A laser scanner looks out through a slot across the nose of a robot, and this piece closes the slot's back on one side of it. The slot is 28 mm high, between two ABS shelves 3 mm thick. On that side, each shelf has two notches in its rear edge, 20.3 mm wide, 3 mm deep and 120 mm apart, centred 146 mm from the robot's middle. The painted nose cover's inner face is 255 mm from the middle, and the central 70 mm of the slot stay open. It bears no load and works indoors; 120 are needed a year.

This is a visible lining without load, so it can be flat sheet in the shelves' own material, which lets solvent cement join them. ABS of 3 mm fills the notches' depth and ends flush with the shelves.

The body is 28 mm high, so it also sets the distance between the shelves. It is 216 mm long and runs from 38 to 254 mm from the middle, which leaves about 1 mm to the cover. Two tabs on each long edge, 20 mm wide and 3 mm high, drop into the notches with 0.3 mm of play and place the piece without a jig. The outline is symmetrical, so one piece serves both sides of the slot. Laser cutting makes it in one pass, and it is painted to match the nose.

The part in CadQuery (millimetres):

```python
"""Slot wall, lying flat: x runs along the slot and y is the height. The origin is the middle of its front face, 146 mm from the robot's middle."""

import cadquery as cq

WALL = 3  # plastic covers
SLOT_Z0 = 160
SLOT_Z1 = 188
SLOT_WALL_L = 216
TAB_L = 20
TAB_PITCH = 120

wall = (
    cq.Workplane("XY")
    .rect(SLOT_WALL_L, SLOT_Z1 - SLOT_Z0)
    .extrude(WALL)
    .edges("|Z")
    .fillet(1)
)
tabs = (
    cq.Workplane("XY")
    .rarray(TAB_PITCH, 1, 2, 1)
    .rect(TAB_L, SLOT_Z1 - SLOT_Z0 + 2 * WALL)
    .extrude(WALL)
    .edges("|Z")
    .fillet(1)
)

result = wall.union(tabs)
```
